A fixture cart has a rectangular bottom frame; this is its long side member.

- Corners: it meets 50 mm square end tubes in mitred corners. The corner centres are 780 mm apart; the first is the datum.
- Above each corner stands a 50 mm square leg.
- Below, castor pads are welded on, centred 18 mm inboard of the corner centres along the member. The swivelling wheels trail those centres by 40 mm.
- Outside: a plastic rubbing strip, 830 by 50 mm, held by five M6 screws at 0, 195, 390, 585 and 780 mm. They reach 8 mm past the strip's seat.
- Load: cart and fixture weigh 280 kg; on an uneven floor two castors carry it all, 1.37 kN each. The strip takes glancing knocks.
- Needed: 48 a year.

Bending is slight. A castor's 1.37 kN acts at most 18 + 40 = 58 mm along from the leg above it, which makes 80 N m, or about 6 MPa in a 50 mm tube with a 6 mm wall. The screws decide the wall instead. They are driven from outside into a closed tube, where no nut can be held, so the wall itself must carry the thread. At 6 mm an M6 has six turns; a 4 mm wall would give four.

The member is sawn from S235 box section with a 45° mitre at each end, so it measures 830 mm along its outer face and the corner closes without an open tube end. Five holes are drilled and tapped through the outer wall in a jig, which keeps them in line with the strip. The end holes lie 25 mm from the mitre's tip and open into the hollow corner. Paint follows welding.

The model, in CadQuery:

```python
"""Cart sill."""

import math
import cadquery as cq

STOUT = dict(w=50, h=50, wall=6, r=7)
CART = dict(length=830)
CART_X = (CART["length"] - STOUT["w"]) / 2
CART_SILL = dict(section=STOUT, length=2 * CART_X, start=-45, end=45)  # its wall takes the rub strip's screws
RUB_BOLTS = dict(size=6, pitch=195, count=5)


def sawn(cut):
    """A length of box section along x, with its mitres."""
    s, length = cut["section"], cut["length"]
    w, h, wall, r = s["w"], s["h"], s["wall"], s["r"]
    stock = cq.Workplane("YZ", origin=(-w, 0, 0))
    outside = stock.rect(w, h).extrude(length + 2 * w).edges("|X").fillet(r)
    inside = stock.rect(w - 2 * wall, h - 2 * wall).extrude(length + 2 * w).edges("|X").fillet(r - wall)
    a, b = (math.tan(math.radians(mitre)) * 0.6 * w for mitre in (cut["start"], cut["end"]))
    mitres = (
        cq.Workplane("XY")
        .polyline([(-a, -0.6 * w), (length - b, -0.6 * w), (length + b, 0.6 * w), (a, 0.6 * w)])
        .close()
        .extrude(h, both=True)
    )
    return outside.cut(inside).intersect(mitres)


rub_holes = (
    cq.Workplane("XZ", origin=(CART_X, STOUT["w"] / 2, 0))
    .rarray(RUB_BOLTS["pitch"], 1, RUB_BOLTS["count"], 1)
    .circle(RUB_BOLTS["size"] / 2)
    .extrude(STOUT["wall"])
)

result = sawn(CART_SILL).cut(rub_holes)
```
